We need the curved piece of a toy monorail track: 45° of a circle of 160 mm radius, carrying a one-wheeled robot of 2.6 N that leans a few degrees as it runs. Heights count from the top of the rail. The wheel has a shallow grooved rubber tread 3.8 mm wide between flat flanges 4.6 mm apart, which steer on the rail down to 2.6 mm; from there they flare, to 3.3 mm from the middle at 3.2 mm down. Stay inside that flare, and from 3.2 to 5.5 mm down keep within 3.3 mm of the middle. Each end rests on a post whose top is at 7.5 mm and which is shared with the next rail. From the post rise a tongue 1.8 mm thick, reaching 3.9 mm in from the joint, and a 2.1 mm round peg 6.4 mm in, both 4 mm tall. Children push the track together and pull it apart indoors. 400,000 a year.

The robot leans, so the top is a half-round of 2 mm radius, which lets the tread roll over it. That makes the rail 4 mm wide and leaves 0.3 mm to each flange. Below the round, the sides flare by 3° to 4.6 mm at the base, so the piece draws straight out of a two-part mould.

It is injection-moulded ABS, parted and gated at the underside, clear of the running surface. A solid bar this thick would sink, so eight pockets 4.5 mm deep are cored from below. They leave 1.3 mm walls and 3 mm under the crown, and the ribs between them resist twist.

At each end a slot 1.72 mm wide grips the tongue, which takes the twisting load. The peg enters a six-sided hole 2.05 mm across flats, where only the flats are crushed and the thin end is less likely to split. The slot's mouth is flared at the end face, where the mould's halves shut on each other.

The part in CadQuery (millimetres):

```python
"""Curved rail. An eighth of a circle about the origin, centred on +x."""

from math import cos, degrees, radians, sin, tan
import cadquery as cq

DRAFT, LEAST_DRAFT = 0.7, 0.55
SHUT_OFF = 3  # the lean of an opening's edges, where the mould's halves shut on each other
PLAY = 0.2
GRIP = 0.08  # by which the post's tongue is thicker than its slot
RAIL_W = 4
RAIL_H = 7.5
RAIL_FLARE = 3
RAIL_BASE = RAIL_W + 2 * (RAIL_H - RAIL_W / 2) * tan(radians(RAIL_FLARE))
RAIL_POCKETS, POCKET_H = 8, 4.5
CURVE_R, CURVE_ANGLE = 160, 45
RAIL_PEG_D, RAIL_PEG_Y, RAIL_PEG_L = 2.1, 6.4, 4
TONGUE_W, TONGUE_Y = 1.8, 3.9
MOUTH_W, MOUTH_L = 2.2, 0.6


def pad(xs, ys, height, draft, on):
    """A rectangular pad or pocket."""
    return (
        cq.Workplane(on)
        .center(sum(xs) / 2, sum(ys) / 2)
        .rect(abs(xs[1] - xs[0]), abs(ys[1] - ys[0]))
        .extrude(height, taper=draft)
    )


def grip(y, d, height, on, tight=GRIP):
    """Six-sided holes for thin pegs: only the flats are crushed, so a tight fit is less likely to split the walls beside them"""
    corner_r = (d - tight) / 2 / cos(radians(30))
    corners = [polar(corner_r, 30 + 60 * k) for k in range(6)]
    hole = cq.Workplane(on).center(0, y).polyline(corners).close().extrude(height)
    lead_in = cq.Workplane(on).center(0, y).circle((d + 0.16) / 2).extrude(0.25, taper=30)
    return hole.union(lead_in)


def wide(half, middle=0):
    return middle - half, middle + half


def polar(r, angle):
    return r * cos(radians(angle)), r * sin(radians(angle))


def underside(angle, side=1):
    """The plane of the rail's underside at an angle along the curve; y runs along the rail."""
    return cq.Plane(
        origin=(*polar(CURVE_R, angle), -RAIL_H),
        xDir=(*polar(side, angle), 0),
        normal=(0, 0, 1),
    )


CURVED_ENDS = [underside(-side * CURVE_ANGLE / 2, side) for side in (1, -1)]


def rail_section(x):
    """z = 0 is the rail's crown."""
    half = RAIL_W / 2
    return (
        cq.Workplane("XZ")
        .moveTo(x - half, -half)
        .lineTo(x - RAIL_BASE / 2, -RAIL_H)
        .lineTo(x + RAIL_BASE / 2, -RAIL_H)
        .lineTo(x + half, -half)
        .threePointArc((x, 0), (x - half, -half))
        .close()
    )


def rail_mouth(on):
    """The flared mouth of the slot in a rail's end"""
    return pad(wide(MOUTH_W / 2), wide(MOUTH_L), RAIL_PEG_L + PLAY, SHUT_OFF, on)


def rail_end(body, on):
    """A slot for the post's tongue, which takes the twist, and a hole for its peg; the rail runs off along the plane's y."""
    depth = RAIL_PEG_L + PLAY
    slot = pad(wide((TONGUE_W - GRIP) / 2), (-1, TONGUE_Y + PLAY), depth, LEAST_DRAFT, on)
    return body.cut(slot).cut(rail_mouth(on)).cut(grip(RAIL_PEG_Y, RAIL_PEG_D, depth, on, tight=0.05))


def rail_pockets(body, length, place):
    """A row of pockets from below, with ribs between them against twist; place gives the plane at a distance from the rail's middle."""
    step = (length - 2 * (RAIL_PEG_Y + RAIL_PEG_D)) / RAIL_POCKETS
    for k in range(RAIL_POCKETS):
        on = place((k + 0.5 - RAIL_POCKETS / 2) * step)
        body = body.cut(pad(wide(RAIL_BASE / 2 - 1.3), wide(step / 2 - 0.75), POCKET_H, RAIL_FLARE, on))
    return body


# the ring is swept past both ends, and the drafted wedge trims it to length
wedge = (
    cq.Workplane("XY", origin=(0, 0, -RAIL_H))
    .polyline([(0, 0), polar(2 * CURVE_R, -CURVE_ANGLE / 2), polar(2 * CURVE_R, CURVE_ANGLE / 2)])
    .close()
    .extrude(RAIL_H + 1, taper=DRAFT)
)
rail = (
    rail_section(CURVE_R)
    .revolve(2 * CURVE_ANGLE, (0, 0, 0), (0, 1, 0))
    .rotate((0, 0, 0), (0, 0, 1), -CURVE_ANGLE)
    .intersect(wedge)
)
rail = rail_pockets(rail, CURVE_R * radians(CURVE_ANGLE), lambda run: underside(degrees(run / CURVE_R)))
for on in CURVED_ENDS:
    rail = rail_end(rail, on)

result = rail
```
